In the pan axis of a camera head, a slotted M25 × 1.5 nut draws a 25 mm spindle down and so takes the play out of two 6805 ball bearings. The nut's face is 34 mm across, but the lower bearing's inner ring is only 28.8 mm across, and the seal and the outer ring beside it must not be touched. Design the piece that goes between nut and bearing. It turns with the spindle, sees only the steady pull of the nut, and sits in a dry 50 mm bore that leaves 17 mm below the bearing for piece and nut together. The nut is 9 mm high. We build 120 heads a year.

A plain ring does this. Its outside is 28.5 mm, just under the inner ring's 28.8 mm, so the nut's pull reaches that ring alone. The bore is 25.1 mm and slips over the spindle's thread while staying nearly central.

The ring is 3 mm thick. That holds the wide nut 3 mm away from the seal and the outer ring, and with the 9 mm nut it uses 12 of the 17 mm available.

The load is steady and there is no sliding, so 6061-T6 is hard enough. The ring is turned, bored and parted from bar, then faced from the back: its two faces must be parallel, or the nut would tilt the bearing ring. Edges are broken by 0.2 mm only, to keep the narrow face as wide as possible.

The model, in CadQuery:

```python
"""Spindle spacer."""

import cadquery as cq

SPINDLE_D = 25
SPINDLE_SHOULDER_D = 28.5
SPINDLE_SPACER_T = 3


def make_spindle_spacer():
    """Brings the nut's pull onto the lower bearing's inner ring alone"""
    return (
        cq.Workplane("XY")
        .circle(SPINDLE_SHOULDER_D / 2)
        .circle((SPINDLE_D + 0.1) / 2)
        .extrude(SPINDLE_SPACER_T)
        .edges("%CIRCLE")
        .chamfer(0.2)
    )


result = make_spindle_spacer()
```
